A ball screw that raises and lowers a robot's 5 kg head hangs from two angular contact bearings. This part holds them under a mounting plate and carries the upper end stops.

Datum: the screw's axis on the mounting plate's lower face.
- Bearings: two of 8 x 22 x 7 mm, stacked. The upper one stands 1.5 mm up into the mounting plate, which also holds it from above.
- Mounting plate: holes for M3 screws from above at (±9, ±17).
- Thrust: 520 N either way.
- The carriage comes up from below, 44 mm wide in y with a 24.5 mm bore on the axis. Two bought buffers, 10 mm across and 18 high on M4 studs 6 mm long, must meet its upper face when that is 34 mm below the mounting plate.
- Room: walls at y ±23, a cover at x 16.5, rail carriages up to x -21, and up to x -15.5 the carriage's foot, which rises 10 mm above the face that the buffers meet.
- Needed: 200 a year.

The buffers fix the height: 34 - 18 = 16 mm. A block of 28 x 44 x 16 mm fills the channel with 1 mm to spare at each side wall. It is milled from 6061-T6, since the bearing seat needs a true bore.

The 22 mm seat is 12.5 mm deep. That takes the 14 mm pair less the 1.5 mm standing in the mounting plate, so one bore aligns both bearings. Below it a lip 3.5 mm thick with an 18 mm opening bears on the lower outer ring only. At 520 N the lip sees 520 / (π x 22 x 3.5) = 2 MPa in shear, and each of the four M3 screws 130 N. Upward thrust goes straight into the mounting plate.

The buffers' M4 threads are at y ±16. There the wall to the bearing seat is 3 mm, and the buffers strike the carriage almost wholly outside its bore.

CAD program (build123d, mm):

```python
"""Bearing block."""

from build123d import *

def grid(us, vs):
    return [(u, v) for u in us for v in vs]


def pair(half, about=0):
    return about - half, about + half


LEAD_IN = 0.5
PITCH = {3: 0.5, 4: 0.7, 5: 0.8, 6: 1.0, 12: 1.75}
CENTRE = [(0, 0)]
BODY_L = 220
THRUST_BEARING = (8, 22, 7)
BEARING_LIP = 18
BEARING_PILOT = 1.5
BEARING_BLOCK, BEARING_SCREWS = (28, 44, 16), grid(pair(9), pair(17))
Z_BUFFERS = grid([0], pair(16))
THRUST_Z = BODY_L + BEARING_PILOT - 2 * THRUST_BEARING[2]
WAYS = {"+x": (1, 0, 0), "-x": (-1, 0, 0), "+y": (0, 1, 0), "-y": (0, -1, 0), "+z": (0, 0, 1), "-z": (0, 0, -1)}
DOWN = (Align.CENTER, Align.CENTER, Align.MAX)
CUT = Mode.SUBTRACT


def on(side, level, points):
    """Places on the face that looks toward side; points give the other two coordinates."""
    k = "xyz".index(side[1])
    return [Location(Plane((*p[:k], level, *p[k:]), z_dir=WAYS[side])) for p in points]


def hole(places, d, depth):
    with Locations(*places):
        Cylinder(d / 2, depth, align=DOWN, mode=CUT)


def seat(places, d, depth, lead=LEAD_IN):
    """A bore that fits, with its lead-in."""
    hole(places, d, depth)
    with Locations(*places):
        Cone(d / 2 - 0.1, d / 2 + lead, lead + 0.1, align=DOWN, mode=CUT)


def tapped(places, m, depth):
    """A blind thread, with its core hole 2.5 pitches deeper."""
    hole(places, m, depth)
    hole(places, m - PITCH[m], depth + 2.5 * PITCH[m])


def outline(plane, points):
    """A closed sketch; a third number rounds that corner."""
    with BuildSketch(plane) as sketch:
        with BuildLine():
            Polyline(*[p[:2] for p in points], close=True)
        make_face()
        for p in points:
            if len(p) > 2:
                fillet(sketch.vertices().sort_by_distance((*p[:2], 0))[0], p[2])
    return sketch.sketch


def panel(plane, us, vs, r):
    """A rectangle with round corners."""
    return outline(plane, [(us[0], vs[0], r), (us[1], vs[0], r), (us[1], vs[1], r), (us[0], vs[1], r)])


length, width, height = BEARING_BLOCK
with BuildPart() as housing:
    extrude(panel(Plane.XY, pair(length / 2), pair(width / 2), 2), height, dir=(0, 0, -1))
    seat(on("+z", 0, CENTRE), THRUST_BEARING[1], BODY_L - THRUST_Z)
    hole(on("+z", 0, CENTRE), BEARING_LIP, height)
    tapped(on("+z", 0, BEARING_SCREWS), 3, 8.5)
    tapped(on("-z", -height, Z_BUFFERS), 4, 8)

result = housing.part
```
